- Purpose: the side wall of a guard round an open, greased gear pair on a glass lifter. It keeps fingers and site dirt out and grease in.
- Gear: 328 mm over its teeth. Pinion: 88 mm over its teeth, centre 200 mm straight below the gear's.
- Datum along the axes: the guard's back plate, front face at 0. Gear from 6 to 31 mm, pinion from 4 to 32. Flat covers close the guard at 33.
- Cover posts, 7 mm across flats, stand at 20 mm to each side and 178 above the gear's centre, outside the wall; and at 81 to each side and 160 below, inside it.
- No working load, only knocks.
- 150 a year, so no special tool.

Two round gears of unequal size suggest a wall like a belt round two pulleys: one strip, two arcs and two straight runs. It needs no corners and no tool beyond the rolls.

I take 2 mm DC01, stiff enough against knocks and easy to weld to the back plate. The outer radii are 172 mm round the gear and 54 mm round the pinion. Inside, that leaves 6 mm to the gear's teeth and 8 mm to the pinion's, enough for the scatter of a rolled strip. The upper posts stay outside, and the lower ones stand free in the corners beside the pinion.

The strip is 33 mm wide, so its edge ends where the covers lie. Its length along the middle is about 1,176 mm. The ends are butt welded at the top, where the grease doesn't collect.

The model, in OpenSCAD:

```openscad
// Guard band.

$fn = 360;

MODULE = 4;
GEAR_TEETH = 80;
PINION_TEETH = 20;
PINION_Z = -MODULE * (GEAR_TEETH + PINION_TEETH) / 2;
GUARD_R = 172;
GUARD_NOSE_R = 54;
GUARD_T = 2;
GUARD_H = 33;

module guard_outline(inset) {
    hull() {
        circle(r = GUARD_R - inset);
        translate([0, PINION_Z]) circle(r = GUARD_NOSE_R - inset);
    }
}

linear_extrude(height = GUARD_H)
    difference() {
        guard_outline(0);
        guard_outline(GUARD_T);
    }
```
